Please design the lower tub of a 6.7 kg robotic mower; everything else bolts to it. Datum: the ground under the middle of the drive axle.

- Two wheel drives: faces at 108 mm each side, axle 90 mm up, 42 mm spigots, screws on a 44 mm square, 3 Nm each.
- Cutting unit: a 52 mm cup through the floor, 120 mm behind. It rises 40 mm and sways 3 mm. The shield below it needs the floor at 100 mm.
- Height cam: upright shaft 172 mm behind, its 3 Nm end stop included.
- Caster: upright stem 266 mm behind, in two 10 mm bushes between heights 93 and 120.
- Battery: 70 × 37 × 57 mm, from below, 224 mm behind.
- Bumper: two 8.4 mm pins, 114 mm each side, 80 mm up, 100 N.
- Upper body: closes on the rim at about 140 mm and must seal against hose jets.
- Openings in the floor: a bellows closes the cutting unit's from below, its ring held by six screws on a 102 mm circle; a push-on cap closes the caster's from inside; a door with an O-ring closes the battery's, with a screw 62 mm each side.
- Cutting unit's bracket: seat 114 mm up, four screws, 33 mm each side, 37 and 59 mm behind.
- Cam's upper bearing: a bridge on two seats 125 mm up, 39 mm each side of the shaft.
- Main board's holder: two seats 88 mm up, 68.5 mm each side, 88 mm ahead.
- Lift sensor: a small board 136 mm up, over the end of the caster's stem.
- Charging contacts: two M3 screws through the nose, 17 mm each side, 114 mm up.
- Breather vent: a 7 mm hole in the floor, beside the caster.

We build 60,000 a year.

One moulding has to hold drives, blades and caster true to each other, stay dry and not swell, so I choose glass-filled polypropylene with a 3.5 mm wall. Its floor is stepped: 58 mm above the ground at the nose, where the drives lie, and 100 mm over the cutting unit. The battery's box is formed upward into the tub and opens below.

A groove 4.2 mm wide runs round the rim for a 3.5 mm cord. Ten screw towers and four ears stand outside it, so none of these screws pierces the dry side. The cord pushes on them for good, so each tower runs into the flange on a web 12 mm wide.

The drive pads, spigot bores and bumper ears face sideways or forward and need slides. The right bumper guide gives its pin 1 mm of sideways play and the left 2.8 mm, which takes up shrinkage and lets the bumper swing. Two channel-shaped posts stop the cam's lug.

CAD program (CadQuery, mm):

```python
"""Chassis."""

import math
import cadquery as cq

SHELL = 3.5
WALL = 3.0
DRAFT = 1.0
PIN_DRAFT = 0.6
PRESS = 0.14
PILOT = {2.9: 2.3, 3.5: 2.8, 4.2: 3.3}
CLEAR = {2.9: 3.3, 3.5: 4.0, 4.2: 4.7}
BOSS = {2.9: 6.2, 3.5: 7.2, 4.2: 8.4}


def pairs(places):
    """Places on the right, each with its twin on the left."""
    return [(side * x, *rest) for x, *rest in places for side in (1, -1)]


WHEEL_R = 90
AXLE_Z = WHEEL_R
DIAL_Y = -172
BUMPER_TRAVEL = 5
BUMPER_PIN_X, BUMPER_PIN_Z, BUMPER_PIN_D = 114, 80, 8.4
BUMPER_SEAT = 119
BUMPER_PLAY = {1: 1, -1: 2.8}  # sideways, in the right guide and in the left, which takes up shrinkage and heat
CASTER_Y = -266
FORK_TOP = 90
STEM_COLLAR = 2
KINGPOST = (FORK_TOP + STEM_COLLAR + 1, 120)
STEM_BUSH = (8, 10, 7.5, 15)
TUB = [(78, 108, 12), (97, 84, 12), (97, -60, 100), (78, -298, 30)]
TUB_Z, BAY_Z, FLOOR_Z, BAY_BACK, TUB_DRAFT = 140, 58, 100, -30, 1.5
BAY_TOP, FLOOR_TOP = BAY_Z + SHELL, FLOOR_Z + SHELL
CROSS_RIB_Y = BAY_BACK - 17
GROOVE_W = 4.2
GROOVE_Z = 135
FLANGE_Z = GROOVE_Z - WALL
TOWER_Z = 160
TOWER_WEB = 12  # the width on which a tower joins the flange
TOWERS = [(110.5, 40), (110.5, -48), (104.5, -135), (98, -215), (90, -283)]
EARS = [(60, 120), (109, 78)]
MOUNT_X = 108
MOUNT_PITCH = 44
SPIGOT_D = 42
EAR_Y, EAR_FRONT = 96, 100
FEED_X, FEED_Z, FEED_IN, FEED_OUT = 17, 114, 103.6, 109.5
VENT_AT, VENT_D = (52, -270), 7
CABLE_FORKS = {3: [(-74, -62), (-74, -125), (-72, -190)], 4: [(74, -62), (74, -125)]}  # by the cable's diameter
PACK, PACK_Y, PACK_Z, PAD_T, PAD_SQUEEZE = (70, 37, 57), -224, 102, 3, 1
BOX, BOX_TOP = (52, 20.2, 5), PACK_Z + PACK[2] + PAD_T - PAD_SQUEEZE  # half its length and width at the mouth, and its corner
DOOR_Z = 96
DOOR_SCREW_X = 62
DOOR_GAP = 1.55
PACK_LEAD_X = 46
CUT_LOW = 20
CUT_STEPS = 7
CUT_SET = 1
DIAL_STEP = 40
DIAL_RANGE = (-(CUT_STEPS - 1 - CUT_SET) * DIAL_STEP, CUT_SET * DIAL_STEP)
DISC_Y = -120
ARM_PINS = (96, 118)
LUG_R = 6.5
COLLAR_TOP = CUT_LOW + ARM_PINS[0] - LUG_R
BRACKET_Z, BRACKET_SCREWS, BRACKET_PEGS = 114, [(33, -37), (33, -59)], [(14, -55)]
BRIDGE_FOOT = 125
BRIDGE_LEGS = [(39, DIAL_Y)]
BELLOWS_SCREW_R = 51
BELLOWS_SCREWS = 6
CAM_R = 18.5
CAM_Z = 114
CAM_LUG = 8
DETENT_R = 14.5
BALL_D = 5
HOLDER_Y = 99
HOLDER_SCREWS = [(68.5, 88)]
HOLDER_FOOT = 88
HALL_HOLES = pairs([(9.5, 0)])
HALL_CHIP = -9
LIFT_BOARD_Z = 136

LEVEL = cq.Plane.named("XY")
ASTERN = cq.Plane.named("XZ")
ABEAM = cq.Plane.named("YZ")


def tan(degrees):
    return math.tan(math.radians(degrees))


def polar(radius, degrees):
    return radius * math.cos(math.radians(degrees)), radius * math.sin(math.radians(degrees))


def both(half):
    """The whole of a symmetric outline."""
    return list(half) + [(-x, *rest) for x, *rest in reversed(half) if x]


def inset(corners, by):
    """The outline moved inward."""
    way = math.copysign(1, sum(a[0] * b[1] - b[0] * a[1] for a, b in zip(corners, corners[1:] + corners[:1])))
    moved = []
    for k, (x, y, r) in enumerate(corners):
        a = (cq.Vector(x, y) - cq.Vector(*corners[k - 1][:2])).normalized()
        b = (cq.Vector(*corners[(k + 1) % len(corners)][:2]) - cq.Vector(x, y)).normalized()
        shift = way * by / (1 + a.dot(b))
        moved.append((x - (a.y + b.y) * shift, y + (a.x + b.x) * shift, r and max(r - by * way * math.copysign(1, a.cross(b).z), 0.5)))
    return moved


def ring(corners, z, on=LEVEL):
    """A closed wire through corners (x, y, radius)."""
    points, turns = [on.toWorldCoords((x, y, z)) for x, y, _ in corners], []
    for k, p in enumerate(points):
        a, b, r = (points[k - 1] - p).normalized(), (points[(k + 1) % len(points)] - p).normalized(), corners[k][2]
        half = math.acos(max(a.dot(b), -1)) / 2
        turns.append((p + a * (r / math.tan(half)), p + (a + b).normalized() * (r / math.sin(half) - r), p + b * (r / math.tan(half))) if r else (p,))
    edges = []
    for turn, following in zip(turns, turns[1:] + turns[:1]):
        edges += [cq.Edge.makeThreePointArc(*turn)] if len(turn) > 1 else []
        edges.append(cq.Edge.makeLine(turn[-1], following[0]))
    return cq.Wire.assembleEdges(edges)


def skin(*wires):
    return cq.Solid.makeLoft(list(wires), True)


def prism(corners, z0, z1, draft=0.0, on=LEVEL):
    """The outline drawn from z0 to z1, narrowing by its draft."""
    if not draft:
        return cq.Solid.extrudeLinear(ring(corners, z0, on), [], on.zDir * (z1 - z0))
    return skin(ring(corners, z0, on), ring(inset(corners, abs(z1 - z0) * tan(draft)), z1, on))


def rectangle(x0, x1, y0, y1, r=0):
    return [(x1, y1, r), (x1, y0, r), (x0, y0, r), (x0, y1, r)]


def block(x0, x1, y0, y1, z0, z1):
    return cq.Solid.makeBox(x1 - x0, y1 - y0, z1 - z0, cq.Vector(x0, y0, z0))


def post(x, y, root, tip, d, draft=PIN_DRAFT, on=LEVEL):
    """A round post or core pin, d across at its tip."""
    foot, way, high = on.toWorldCoords((x, y, root)), on.zDir * math.copysign(1, tip - root), abs(tip - root)
    if not draft:
        return cq.Solid.makeCylinder(d / 2, high, foot, way)
    return cq.Solid.makeCone(d / 2 + high * tan(draft), d / 2, high, foot, way)


def bore(x, y, z0, z1, d, on=LEVEL):
    return post(x, y, z0, z1, d, 0, on)


def turned(profile, x=0.0, y=0.0, on=LEVEL):
    """A solid of revolution from its section (r, z)."""
    section = cq.Wire.makePolygon([on.toWorldCoords((x + r, y, z)) for r, z in profile], close=True)
    return cq.Solid.revolve(section, [], 360.0, on.toWorldCoords((x, y, 0)), on.toWorldCoords((x, y, 1)))


def pilot(x, y, mouth, floor, size, on=LEVEL):
    """The cored hole for a thread-forming screw, with its lead-in."""
    way, r = math.copysign(1, floor - mouth), PILOT[size] / 2
    taper = lambda depth: r - (depth - 1.5 * size) * tan(PIN_DRAFT)
    profile = [(0, mouth - way), (r + 0.5, mouth - way), (r + 0.5, mouth), (taper(0.6), mouth + way * 0.6), (taper(abs(floor - mouth)), floor), (0, floor)]
    return turned(profile, x, y, on)


def rib(a, b, root, tip, t=1.6, on=LEVEL):
    """A drafted rib from a to b, t thick at its tip."""
    a, b = cq.Vector(*a), cq.Vector(*b)
    n = cq.Vector(0, 0, 1).cross(b - a).normalized() * (t / 2)
    return prism([(p.x, p.y, 0) for p in (a + n, b + n, b - n, a - n)], tip, root, -PIN_DRAFT, on)


def oblong(x, y, length, width):
    return rectangle(x - length / 2, x + length / 2, y - width / 2, y + width / 2, min(length, width) / 2 - 0.01)


def flipped(shape):
    return shape.mirror("YZ")


def bodies(*shapes):
    """A workplane that holds the solids of all the shapes."""
    return cq.Workplane("XY").newObject([s for shape in shapes for s in shape.Solids()])


def quartet(pitch, x=0.0, y=0.0):
    return [(x + a * pitch / 2, y + b * pitch / 2) for a in (1, -1) for b in (1, -1)]


def circle_of(count, radius, start=0.0):
    return [polar(radius, start + 360 * k / count) for k in range(count)]


def tub_outline(grow):
    return inset(both(TUB), -grow)


def hall_screws():
    """The screws of the lift board, which lies a quarter turn round."""
    return [(HALL_CHIP - y, CASTER_Y + x) for x, y in HALL_HOLES]


def tub_form(depth):
    form = prism(tub_outline(-depth + depth * tan(TUB_DRAFT)), TUB_Z + depth, BAY_Z + depth, TUB_DRAFT)
    return form.cut(prism(rectangle(-150, 150, -350, BAY_BACK - 1 + depth), FLOOR_Z + depth, 40, -TUB_DRAFT)).clean()


def bellows_screws():
    return [(x, DISC_Y + y) for x, y in circle_of(BELLOWS_SCREWS, BELLOWS_SCREW_R)]


def cam_stops():
    """The two channel-shaped posts that the cam's lug meets; the lug points astern in the middle of the range."""
    near, far, face = CAM_R + 1, CAM_R + 10, CAM_LUG / 2 + 0.04
    channel = [(near, face), (far, face), (far, face + 7), (far - 2.6, face + 7), (far - 2.6, face + 2.6), (near + 2.6, face + 2.6), (near + 2.6, face + 7), (near, face + 7)]
    stop = prism([(x, y, 0) for x, y in channel], CAM_Z + WALL, FLOOR_TOP - 1, -PIN_DRAFT)
    stop = stop.moved(cq.Location((0, DIAL_Y, 0), (0, 0, 1), 270 + (DIAL_RANGE[1] - DIAL_RANGE[0]) / 2))
    return [stop, flipped(stop)]


def tower_web(x, y):
    """The web that runs from a screw tower square into the flange."""
    tower, mark = cq.Vector(x, y, 0), cq.Vertex.makeVertex(x, y, 0)
    edge = min(ring(tub_outline(GROOVE_W / 2), 0).Edges(), key=lambda e: e.distance(mark))
    if edge.geomType() == "CIRCLE":
        centre = edge.arcCenter()
        groove = centre + (tower - centre).normalized() * edge.radius()
    else:
        start, along = edge.startPoint(), (edge.endPoint() - edge.startPoint()).normalized()
        groove = start + along * (tower - start).dot(along)
    return rib((x, y), (groove.x, groove.y), FLANGE_Z, TUB_Z, TOWER_WEB)


def chassis_flank():
    """What stands on the tub's right side: the motor's pad, the bumper's ear and a feed-through."""
    ear = skin(*(ring(rectangle(80, x, y0, y1), z) for z, x, y0, y1 in ((69, 124, EAR_Y, 99.6), (87, 124.3, EAR_Y, 99.8), (FLANGE_Z, 125, EAR_Y - 0.5, 100.2))))
    parts = [post(0, AXLE_Z, 90, MOUNT_X, 49.5, on=ABEAM), ear, post(FEED_X, FEED_Z, -105, -FEED_OUT, 10, on=ASTERN)]
    parts += [turned([(0, -98), (9.6, -98), (9.6, -EAR_FRONT), (7.6, -EAR_FRONT), (7.4, BUMPER_TRAVEL - BUMPER_SEAT), (0, BUMPER_TRAVEL - BUMPER_SEAT)], BUMPER_PIN_X, BUMPER_PIN_Z, ASTERN)]
    for y, z in quartet(MOUNT_PITCH, 0, AXLE_Z):
        parts += [post(y, z, 90, MOUNT_X, BOSS[4.2], on=ABEAM), rib((y, z), (0.75 * y, AXLE_Z + 0.75 * (z - AXLE_Z)), 90, MOUNT_X - 1, 2, ABEAM)]
    return bodies(*parts).combine().cut(bodies(tub_form(SHELL / 2))).val()


def chassis_flank_holes():
    r = SPIGOT_D / 2
    return [turned([(0, 88), (r + 0.15, 88), (r + 0.3, MOUNT_X - 2.6), (r + 1.6, MOUNT_X - 2.6), (r + 1.6, MOUNT_X + 1), (0, MOUNT_X + 1)], 0, AXLE_Z, ABEAM),
            *(pilot(y, z, MOUNT_X, MOUNT_X - 12.6, 4.2, ABEAM) for y, z in quartet(MOUNT_PITCH, 0, AXLE_Z)),
            bore(FEED_X, FEED_Z, -100, -112, 3.3, ASTERN)]


def bumper_guide(side):
    """An oblong hole, so that the bumper can swing when one corner is struck."""
    return prism(oblong(side * BUMPER_PIN_X, BUMPER_PIN_Z, BUMPER_PIN_D + BUMPER_PLAY[side], BUMPER_PIN_D + 0.4), 1 - EAR_Y, -BUMPER_SEAT, -0.5, ASTERN)


def box_outline(grow):
    x, y, r = BOX
    return inset(rectangle(-x, x, PACK_Y - y, PACK_Y + y, r), -grow)


def battery_box(depth):
    """The room in the battery's box; depth reaches that far into its walls."""
    return prism(box_outline(depth), DOOR_Z, BOX_TOP + depth, 0.8)


flank, holes = chassis_flank(), chassis_flank_holes()
low, high = BAY_TOP - 1, FLOOR_TOP - 1
bosses = ([(x, y, high, BRIDGE_FOOT, 3.5) for x, y in pairs(BRIDGE_LEGS)] + [(x, y, high, BRACKET_Z, 3.5) for x, y in pairs(BRACKET_SCREWS)]
          + [(x, y, low, HOLDER_FOOT, 3.5) for x, y in pairs(HOLDER_SCREWS)] + [(x, y, high, LIFT_BOARD_Z, 2.9) for x, y in hall_screws()])
door_screws = pairs([(DOOR_SCREW_X, PACK_Y)])

chassis = bodies(tub_form(0), prism(tub_outline(GROOVE_W + 2.2), FLANGE_Z, TUB_Z, DRAFT)).combine()

# Screw towers and ears round the flange
chassis = chassis.union(bodies(
    *(prism(rectangle(x - 8, x + 8, y - 9, y + 6.5, 6), FLANGE_Z, GROOVE_Z) for x, y in pairs(EARS)),
    *(post(x, y, FLANGE_Z, TOWER_Z, 14.4) for x, y in pairs(TOWERS)),
))
chassis = chassis.union(bodies(*(tower_web(x, y) for x, y in pairs(TOWERS))))
groove = prism(tub_outline(GROOVE_W - 0.1), GROOVE_Z, TUB_Z + 1, -DRAFT).cut(prism(tub_outline(0.1), GROOVE_Z - 1, TUB_Z + 2, DRAFT))
chassis = chassis.cut(bodies(tub_form(SHELL), groove))
chassis = chassis.union(bodies(flank, flipped(flank), *(block(x - 5, x + 5, FEED_IN, 106, 103, FEED_Z + 7) for x in (FEED_X, -FEED_X))))

# Floor ribs, and those that locate the board holder
ribs = [rib((-100, y), (100, y), high, FLOOR_TOP + 7, 1.8) for y in (CROSS_RIB_Y, PACK_Y + 12, PACK_Y - 12)] + [rib((x, PACK_Y), (x, -305), high, FLOOR_TOP + 7, 1.8) for x in (34, -34)]
ribs += [rib((x, CROSS_RIB_Y), (x, PACK_Y + 12), high, FLOOR_TOP + 7, 1.8) for x in (66, -66)] + [rib((x, -40), (x, 84), low, BAY_TOP + 7, 1.8) for x in (18, -18, 54, -54, 80, -80)]
ribs += [rib((x, 80), (x, HOLDER_Y - 5.3), low, BAY_TOP + 4, 1.8) for x in (30, -30)]
ribs += [rib((0, CASTER_Y), (x, CASTER_Y + y), high, KINGPOST[1] - 6, 1.8) for x, y in ((34, 0), (-34, 0), (0, 28), (0, -32))]
chassis = chassis.union(bodies(*ribs).combine().intersect(bodies(tub_form(SHELL / 2))))

# The battery's box, with the seat for the door's O-ring, and ribs that locate the pack
chassis = chassis.union(bodies(
    battery_box(WALL),
    prism(box_outline(DOOR_GAP + WALL + 0.1), FLOOR_Z + 1, DOOR_Z, DRAFT),
    *(post(x, y, FLOOR_Z + 1, tip, BOSS[4.2]) for x, y in door_screws for tip in (DOOR_Z, DOOR_Z + 17)),
))
chassis = chassis.cut(bodies(
    battery_box(0),
    prism(box_outline(DOOR_GAP - 0.1), DOOR_Z, DOOR_Z + 2.8),
    skin(ring(box_outline(DOOR_GAP + 0.3), DOOR_Z), ring(box_outline(DOOR_GAP - 0.1), DOOR_Z + 0.5)),
    prism(oblong(PACK_LEAD_X, PACK_Y, 8, 16), BOX_TOP - 1, BOX_TOP + WALL + 1),
    *(pilot(x, y, DOOR_Z, DOOR_Z + 14, 4.2) for x, y in door_screws),
))
chassis = chassis.union(bodies(*(
    rib((x, PACK_Y + way * reach), (x, PACK_Y + way * (BOX[1] + 1)), BOX_TOP + 1, PACK_Z + 4, 1.2)
    for x, reach in pairs([(PACK[0] / 2 + 1.3, 11), (18, PACK[1] / 2 + 0.6)]) for way in (1, -1)
)))

# Cutter opening, seats of the cam and detent, the caster's kingpost, bosses and cable posts
chassis = chassis.union(bodies(
    post(0, DISC_Y, high, COLLAR_TOP, 62),
    post(0, DIAL_Y, high, CAM_Z, 20),
    post(0, DIAL_Y - DETENT_R, high, CAM_Z - 0.5, 9.6),
    *cam_stops(),
    turned([(0, KINGPOST[0]), (7.8, KINGPOST[0]), (8, FLOOR_Z + 1), (7.8, KINGPOST[1]), (0, KINGPOST[1])], 0, CASTER_Y),
    *(post(x, y, root, tip, BOSS[size]) for x, y, root, tip, size in bosses),
    *(post(x, y, high, FLOOR_Z + 13.2, BOSS[3.5]) for x, y in bellows_screws()),
    *(post(x, y, high, BRACKET_Z + WALL, 3.8) for x, y in pairs(BRACKET_PEGS)),
    *(post(x + way * (d / 2 + 1.8), y, high, FLOOR_TOP + 18, 3.2) for d, places in CABLE_FORKS.items() for x, y in places for way in (1, -1)),
))
chassis = chassis.cut(bodies(*holes, *(flipped(hole) for hole in holes), *(bumper_guide(side) for side in (1, -1))))
chassis = chassis.cut(bodies(
    post(0, DISC_Y, COLLAR_TOP + 1, FLOOR_Z - 1, 57),
    bore(0, DIAL_Y, FLOOR_TOP, CAM_Z + 1, 15.4),
    bore(0, DIAL_Y - DETENT_R, FLOOR_TOP, CAM_Z, BALL_D + 0.3),
    bore(0, CASTER_Y, 90, KINGPOST[1] + 1, STEM_BUSH[1] - PRESS),
    bore(*VENT_AT, FLOOR_Z - 1, FLOOR_TOP + 1, VENT_D),
    *(pilot(x, y, tip, root + 0.5 if size > 3 else tip - 13, size) for x, y, root, tip, size in bosses),
    *(post(x, y, FLOOR_Z - 1, LIFT_BOARD_Z - 15, 2.8) for x, y in hall_screws()),
    *(pilot(x, y, FLOOR_Z, FLOOR_Z + 11, 3.5) for x, y in bellows_screws()),
    *(post(x, y, FLANGE_Z - 1, TOWER_Z - WALL, 9.2) for x, y in pairs(TOWERS)),
    *(bore(x, y, FLANGE_Z - 1, TOWER_Z + 1, CLEAR[4.2]) for x, y in pairs(TOWERS + EARS)),
))

result = chassis
```
